- Guards a robot's main cable bundle where it passes through a hollow reducer, whose inner shaft spins at up to 4000 rpm.
- Datum: the reducer's output face, on its axis.
- Hole: Ø34 and 77 mm long. The first 6 mm belong to the slow output, which carries the guard; the rest spins.
- Output face: three M3 threads, 7.5 deep, on Ø56. The surrounding housing leaves a Ø76 opening.
- Cables: packed to Ø17. They twist by ±171° in the hole and may rub on its lining.
- The cables must stay covered past the far end of the spinning shaft.
- Dry and slightly greasy. 300 a year.

The shaft's bore runs at about 7 m/s, so the cables need a still wall between. Acetal is slippery for cables that twist against it, and it turns cleanly from rod, which at 300 a year needs no mould.

The tube is Ø32 outside, 1 mm clear of the spinning bore all round. A 1.6 mm wall leaves 28.8 mm inside for the Ø17 bundle, so it can twist freely. The tube is 87 mm long below the face and stands 10 mm out of the far end.

A long thin tube must start true. The first 4 mm under the flange are therefore thickened to Ø33.92, a close fit in the part of the hole that doesn't spin.

The flange is Ø66 × 4 mm, with three 3.4 mm holes, and passes the Ø76 opening. The mouth in the flange is chamfered by 1 mm for the cables.

The model, in FreeCAD:

```python
"""J1 sleeve."""

import math
import FreeCAD as App
import Part
from FreeCAD import Vector

LEAD = 0.5  # lead-in chamfer of seats and spigots
CLEAR = {3: 3.4, 4: 4.5, 5: 5.5, 6: 6.6, 8: 9, 10: 11}

neck, thick, rise, bore, tail = 15, 22, 4, 34, 36
count, pcd, d, start = 3, 56, 3, 0


def polar(r, angle):
    return r * math.cos(math.radians(angle)), r * math.sin(math.radians(angle))


def ring(count, pcd, start=0):
    return [polar(pcd / 2, start + k * 360 / count) for k in range(count)]


def corners(points):
    """Points (r, z), with each (r, z, c) opened into a chamfer of c."""
    out = []
    for k, point in enumerate(points):
        if len(point) == 2:
            out.append(Vector(point[0], 0, point[1]))
            continue
        corner = Vector(point[0], 0, point[1])
        for other in (points[k - 1], points[(k + 1) % len(points)]):
            side = Vector(other[0], 0, other[1]) - corner
            out.append(corner + side * (point[2] / side.Length))
    return out


def half_section(points):
    outline = corners(points)
    return Part.Face(Part.makePolygon(outline + [outline[0]]))


tube, length = bore / 2 - 1, neck + thick + rise + tail + 10
sleeve_section = [(tube - 1.6, 4, 1), (tube - 1.6, -length, LEAD), (tube, -length, 0.3), (tube, -4), (tube + 0.96, -4, LEAD), (tube + 0.96, 0),
                  (pcd / 2 + 5, 0, 0.3), (pcd / 2 + 5, 4, LEAD)]

# A turned piece with a circle of screw holes
piece = half_section(sleeve_section).revolve(Vector(0, 0, 0), Vector(0, 0, 1), 360)
holes = [Part.makeCylinder(CLEAR[d] / 2, 6, Vector(x, y, -1)) for x, y in ring(count, pcd, start)]

result = piece.cut(holes)
Part.show(result)
```
